Lid for a small sand rover: front, top and back of a box whose floor and end plates exist. Datum is the box's middle; x right, y back, z up, mm.
- End plates: inner faces x ±88.5, tops z 35. Floor: top z −33.5.
- M3 threads face outward at y ±31, x ±68, z 26.5 and −25. Film 0.2 thick lines the inside.
- Switch and jack (x −46 to −11, up to z −12.6; on a tab of the floor, x −50 to −10, that stands outside the back from y 34.5) and a 14 x 7 tail at x 0 pass out at the back and stay when the lid lifts.
- On top: battery. Its XT30 leads enter at (−80, 6) in an 8 mm grommet, a 5.5 x 12.4 plug at (−10.5, 19).
- Receiver antenna, 13 square, at (62, 5); screws M2.5, 25.5 x 24 apart. Lamps: (0, −5), (62, 18.5).
- Radio film, 35 x 9, inside the back wall at x 43, z 0: metal 15 away.

Light, with a memorable front. Five yearly, no tooling.

One U of 1.52 mm 5052, laser-cut and bent twice, makes all three walls without a tool of its own. The walls are as long as the top is wide, so the second bend needs a deep gooseneck punch, which clears the first wall's edge 90 mm above its tip. At 175 mm long it clears each end plate by 1 mm, and its walls stop 2 mm above the floor. Inside the film, 0.25 mm a side is left to the threaded faces.

The back wall's notch is open at the bottom, so the lid slides down over switch, jack and tail. The battery's slot is likewise open, to the left end: the leads slide in sideways and the XT30 needs no hole. The other plug drops through a top window; a rubber guard must then fill that end of the window, to keep the wires off the cut metal.

The front is a sunburst of eight windows between 9 mm ribs, which gives the face and saves weight. The rear window on the right is 78 x 54 mm and keeps metal more than 15 mm from the radio film. Round lands of 5 mm radius are left where screw heads would otherwise overhang a window.

The model, in build123d:

```python
"""Cover."""

from math import copysign
from build123d import *

BODY_L = 180
BODY_D = 66
BODY_H = 70
SHEET = BEND_R = 1.52
M3_CLEAR = 3.4
M25_CLEAR = 2.9
WALL_Y = BODY_D / 2
TOP_Z = BODY_H / 2
FLOOR_Z = SHEET - TOP_Z
COVER_L, SKIRT_Z = 175, -31.5
FIELD_X, FIELD_Z0, FIELD_Z1 = 82.5, -26, 28.3  # the field of the sunburst
RIB_W, WINDOW_R, TIP_R = 9, 1.75, 3
RIBS = [(27.5, 9.5), (34, 38.5), (31.5, 59.5), (31.5, 90)]  # height at the middle, slope
COVER_SCREW_X, UPPER_SCREW_Z, LOWER_SCREW_Z, LOBE_R = 68, 26.5, -25, 5
TOP_WINDOW_R = 0.8
TOP_PAIRS = [
    [(5, 8.5), (62, 24.5), (62, 26.5), (5, 26.5)],
    [(10, -2.5), (45, -2.5), (45, 9.5), (10, -0.7)],
    [(9, -7.5), (17, -16), (17, -7.5)],
    [(5, -13), (5, -26.5), (18, -26.5)],
]
TOP_SLOTS = [(-82, -26.5, -22, -12), (22, -26.5, 51, -12), (58, -26.5, 82, -12), (74, -1.5, 82, 10.5), (75, 22, 82, 26.5)]
STATUS_AT, STATUS_D = (0, -5), 5  # over the board's lamp
GROMMET_AT = (-80, 6)
GROMMET_HOLE = 8
GROMMET_D = 11
GROMMET_SLOT = 7  # open to the cover's end: leads and grommet slide in, and the XT30 passes no hole
REAR_POST, REAR_RAIL_Z = 8, (-9, -5)  # between the rear windows
TAB_X = -30
TAB_W = 40
PANEL_Z = -19
PANEL_NOTCH, NOTCH_PLAY = (37, 15), 1
GPS_AT = (62, 5)
GPS_HOLES = (25.5, 24)
PATCH_WINDOW = 14
LAMP_AT, LAMP_D = (62, 18.5), 4
TAIL_W = 14
TAIL_H = 7
SIGNS = (-1, 1)
COVER_SCREWS = [(s * COVER_SCREW_X, z) for z in (UPPER_SCREW_Z, LOWER_SCREW_Z) for s in SIGNS]
GPS_SCREWS = [(GPS_AT[0] + s * GPS_HOLES[0] / 2, GPS_AT[1] + t * GPS_HOLES[1] / 2) for s in SIGNS for t in SIGNS]


def u_section(width, height, thickness=SHEET, radius=BEND_R):
    """A U of sheet standing on y = 0, open at the top."""
    with BuildSketch() as section:
        Rectangle(width, height, align=(Align.CENTER, Align.MIN))
        with Locations((0, thickness)):
            Rectangle(width - 2 * thickness, height, align=(Align.CENTER, Align.MIN), mode=Mode.SUBTRACT)
        fillet(section.vertices().group_by(Axis.Y)[1], radius)
        fillet(section.vertices().group_by(Axis.Y)[0], radius + thickness)
    return section.sketch


def sunburst():
    """The windows of the front wall."""
    with BuildSketch() as field:
        with Locations((0, FIELD_Z0)):
            Rectangle(FIELD_X, FIELD_Z1 - FIELD_Z0, align=Align.MIN)
        for height, slope in RIBS:
            with Locations(Location((0, height), -slope)):
                Rectangle(2 * BODY_L, RIB_W, mode=Mode.SUBTRACT)
        tip, *corners = field.vertices().sort_by_distance((COVER_SCREW_X, FIELD_Z0))
        fillet(corners, WINDOW_R)
        fillet(field.vertices().sort_by_distance(tip)[0], TIP_R)  # clear of the lower screw's head
        with Locations((COVER_SCREW_X, UPPER_SCREW_Z)):
            Circle(LOBE_R, mode=Mode.SUBTRACT)
            Rectangle(2 * LOBE_R, LOBE_R, align=(Align.CENTER, Align.MIN), mode=Mode.SUBTRACT)
        fillet([v for v in field.vertices() if abs(v.Y - FIELD_Z1) < 0.01 and abs(abs(v.X - COVER_SCREW_X) - LOBE_R) < 0.01], TOP_WINDOW_R)
        mirror(about=Plane.YZ)
    return field.sketch


def rear_windows():
    """The right one is the radio's."""
    with BuildSketch() as windows:
        for x0, z0, x1, z1 in [(REAR_POST / 2, FIELD_Z0, FIELD_X, FIELD_Z1), (-FIELD_X, REAR_RAIL_Z[1], -REAR_POST / 2, FIELD_Z1), (-FIELD_X, FIELD_Z0, TAB_X - TAB_W / 2 - REAR_POST / 2, REAR_RAIL_Z[0])]:
            with Locations((x0, z0)):
                Rectangle(x1 - x0, z1 - z0, align=Align.MIN)
        with Locations((0, FIELD_Z0)):  # a bridge over the tail
            Rectangle(TAIL_W + 2 * REAR_POST, 2 * REAR_POST, mode=Mode.SUBTRACT)
        fillet(windows.vertices(), WINDOW_R)
        for x, z in COVER_SCREWS:
            SlotCenterPoint((x, z + copysign(LOBE_R, z)), (x, z), 2 * LOBE_R, mode=Mode.SUBTRACT)
    return windows.sketch


def top_windows():
    with BuildSketch() as windows:
        for corners in TOP_PAIRS:
            Polygon(*corners, align=None)
        mirror(about=Plane.YZ)
        for x0, y0, x1, y1 in TOP_SLOTS:
            with Locations((x0, y0)):
                Rectangle(x1 - x0, y1 - y0, align=Align.MIN)
        fillet(windows.vertices(), TOP_WINDOW_R)
    return windows.sketch


def top_openings():
    """What passes through both the top plate and its liner."""
    with BuildSketch() as openings:
        with Locations(STATUS_AT):
            Circle(STATUS_D / 2)
        with Locations(GPS_AT):
            RectangleRounded(PATCH_WINDOW, PATCH_WINDOW, TOP_WINDOW_R)
        with Locations(*GPS_SCREWS):
            Circle(M25_CLEAR / 2)
        with Locations(LAMP_AT):
            Circle(LAMP_D / 2)
    return openings.sketch


def rear_notch():
    """Open at the bottom, so that the rear wall slides down over switch, jack and tail."""
    hanging = (Align.CENTER, Align.MAX)
    with BuildSketch() as notch:
        with Locations((TAB_X + NOTCH_PLAY, PANEL_Z + PANEL_NOTCH[1] / 2)):
            Rectangle(PANEL_NOTCH[0], BODY_H, align=hanging)
        with Locations((TAIL_W / 2 + NOTCH_PLAY, FLOOR_Z + TAIL_H + NOTCH_PLAY)):
            Rectangle(2 * TAIL_W, BODY_H, align=Align.MAX)
        fillet(notch.vertices(), TOP_WINDOW_R)
    return notch.sketch


with BuildPart() as cover:
    with BuildSketch(Plane.YZ):
        with Locations(Location((0, TOP_Z), 180)):
            add(u_section(BODY_D, TOP_Z - SKIRT_Z))
    extrude(amount=COVER_L / 2, both=True)
    with BuildSketch(Plane.XZ):
        add(sunburst())
        with Locations(*COVER_SCREWS):
            Circle(M3_CLEAR / 2)
    extrude(amount=WALL_Y, mode=Mode.SUBTRACT)
    with BuildSketch(Plane.XZ):
        add(rear_windows())
        with Locations(*COVER_SCREWS):
            Circle(M3_CLEAR / 2)
        add(rear_notch())
    extrude(amount=-WALL_Y, mode=Mode.SUBTRACT)
    with BuildSketch(Plane.XY.offset(TOP_Z)):
        add(top_windows())
        add(top_openings())
        with Locations(GROMMET_AT):
            Circle(GROMMET_HOLE / 2)
            Rectangle(GROMMET_D, GROMMET_SLOT, align=(Align.MAX, Align.CENTER))
    extrude(amount=-SHEET, mode=Mode.SUBTRACT)

result = cover.part
```
